In a pool-cleaning robot, two cloth filter bags stand on either side of a ribbed motor case. Clean water leaves the bags and rises along the case. This part keeps a bulging bag from closing that path. Datum: the hull floor at the case's centre; x along the case, y toward the bags.

- Case ribs, every 18.5 mm, reach y = 38.2 at the foot and 39.6 near the top. They are 4 mm thick there, and the case's wall behind them is at y = 32.3.
- The bags' flat sides are at y = 43.5. These make up about two fifths of the cloth that passes water.
- Six case feet, 7.4 mm across, at x = 0 and ±97, y = ±19. Their 9 mm shoulders stop 1.5 mm above the floor.
- Drain ports within 41 mm circles at x = ±40, y = 0 stay open.
- Floor ribs 9 mm high have their inner faces at y = 39.4. End walls stand at x = ±105.
- Screw bosses hang 145 mm above the floor.
- Flow: 23 m³/h in all, at little loss.
- Chlorinated water, 2,000 a year.

One sheet can guard both sides if it runs under the case, and the case's own feet can then hold it. I use 1.5 mm polypropylene, which fills the gap under the shoulders exactly, so no fasteners are needed. It is punched flat on a steel-rule die and bent hot to a U.

The U is 80 mm wide inside. The case's ribs back it up, and its outside at y = 41.5 leaves 2 mm to the bags. The bends have an inside radius of 16 mm: at the top of the floor ribs the sheet's outside is then at y = 39.3, just inside them. A sharper bend would foul.

Each side has 13 x 8 square holes of 12 mm at 15 mm pitch. That is 15,000 mm² a side, so the water passes at about 0.2 m/s even if all of it comes this way, and the 3 mm bars between them hold back the cloth. The way up behind the sheet is narrower: 7.7 mm deep near the top, or about 1,250 mm² a side between the ribs. Two fifths of the flow rises there at about 1 m/s. That costs some 50 mm of head, or little more than 1 W.

The foot holes are 7.8 mm and the drain holes 44 mm. It is 208 mm long and 143 mm high.

CAD program (CadQuery, mm):

```python
"""Motor screen. The hull floor, the brief's datum, is at z = 25."""

import cadquery as cq

FLOOR_Z = 22
FLOOR_T = 3
FLOOR_TOP = FLOOR_Z + FLOOR_T
VALVES = [(-40, 0), (40, 0)]
CASE_FEET = [(x, sy * 19) for x in (-97, 0, 97) for sy in (-1, 1)]
SCREEN_T, SCREEN_HALF, SCREEN_L, SCREEN_TOP, SCREEN_BEND = 1.5, 40, 208, 168, 16
SCREEN_HOLE, SCREEN_PITCH, SCREEN_HOLES, SCREEN_MIDDLE = 12, 15, (13, 8), 104
SCREEN_FOOT_HOLE, SCREEN_DRAIN = 7.8, 44


def trough(half, bend, thick, bottom, top, length):
    """A sheet that is bent to a U, along x; half and bend are inside sizes."""
    outside, inside = (
        cq.Workplane("XY", origin=(0, 0, floor))
        .box(length, 2 * (half + more), top - floor, centered=(True, True, False))
        .edges("|X and <Z")
        .fillet(bend + more)
        for more, floor in ((thick, bottom), (0, bottom + thick))
    )
    return outside.cut(inside)


floor = FLOOR_TOP
screen = trough(SCREEN_HALF, SCREEN_BEND, SCREEN_T, floor, SCREEN_TOP, SCREEN_L)

holes = (
    cq.Workplane("XZ", origin=(0, 0, SCREEN_MIDDLE))
    .rarray(SCREEN_PITCH, SCREEN_PITCH, *SCREEN_HOLES)
    .rect(SCREEN_HOLE, SCREEN_HOLE)
    .extrude(SCREEN_HALF + 5, both=True)
)
foot_holes = (
    cq.Workplane("XY", origin=(0, 0, floor))
    .pushPoints(CASE_FEET)
    .circle(SCREEN_FOOT_HOLE / 2)
    .extrude(SCREEN_T)
)
drains = (
    cq.Workplane("XY", origin=(0, 0, floor))
    .pushPoints(VALVES)
    .circle(SCREEN_DRAIN / 2)
    .extrude(SCREEN_T)
)

result = screen.cut(holes).cut(foot_holes).cut(drains)
```
